Tailor's scissors cut only if their blades are pressed together at the pivot. This part supplies that pressure; one goes into each of 200,000 pairs a year.

It sits between two faces. Below is the flat outer face of the moving blade, free for 10 mm all round the pivot axis. Above is a nylon washer, 6.6 mm bore and 11 mm outside, backed by the screw head. A 6.15 mm journal passes through.

Requirements:
- about 80 N when set;
- tightening a lock nut afterwards shifts the screw by up to 0.15 mm, and the force should stay within about 10 %;
- it turns with the blade and slides on the nylon, without cutting it;
- it adds no more than 2 mm to the height of the pivot;
- it resists damp and light oil.

Eighty newtons in under 2 mm of height points to a dished washer. I use 0.25 mm stainless 420 strip, 14 mm across, with a 6.4 mm bore that clears the journal.

The dish is 0.5 mm, twice the thickness. At that ratio the force levels off near 0.3 mm of squeeze, so the lock nut's 0.15 mm changes it little. The 80 N is an estimate, to be tested over 0.2 to 0.35 mm.

Sixty fine teeth round the rim grip the blade's face. The crown is flat and 8 mm across, with a rounded edge, and so slides on the nylon without digging in.

The washer is blanked, dished, pierced and trimmed while soft. Hardening it clamped between formers takes out the springback and fixes the dish on which the force depends.

The part in FreeCAD (millimetres):

```python
"""Spring washer. Drawn at its free height, with its toothed rim on z = 0 and its crown up; the screw flattens it by 0.2 to 0.35 mm."""

import FreeCAD as App
import Part
from FreeCAD import Vector

SPRING_D, TEETH, TOOTH_DEPTH = 14, 60, 0.3
SPRING_BORE = 6.4
SPRING_T = 0.25
SPRING_DISH = 0.5
CROWN_D, CROWN_RADIUS = 8, 2                    # its flat, round-edged crown runs on the nylon washer's face

under = [(SPRING_BORE / 2, SPRING_DISH), (CROWN_D / 2, SPRING_DISH), (SPRING_D / 2, 0)]

axis = Vector(0, 0, 1)

corners = [
    Vector(SPRING_D / 2 + x, y, -SPRING_DISH)
    for x, y in [(TOOTH_DEPTH, 0), (0, TOOTH_DEPTH), (-TOOTH_DEPTH, 0), (0, -TOOTH_DEPTH)]
]
notch = Part.Face(Part.makePolygon(corners + corners[:1])).extrude(axis * (2 * SPRING_DISH))
notches = [notch.rotated(Vector(), axis, (180 + 360 * i) / TEETH) for i in range(TEETH)]

profile = [Vector(r, 0, z) for r, z in [*under, *[(r, z + SPRING_T) for r, z in under[::-1]]]]
washer = Part.Face(Part.makePolygon(profile + profile[:1])).revolve(Vector(), axis, 360)
crown_edges = [
    e for e in washer.Edges
    if isinstance(e.Curve, Part.Circle) and abs(e.Curve.Radius - CROWN_D / 2) < 1e-6
]

result = washer.makeFillet(CROWN_RADIUS, crown_edges).cut(notches).removeSplitter()
Part.show(result)
```
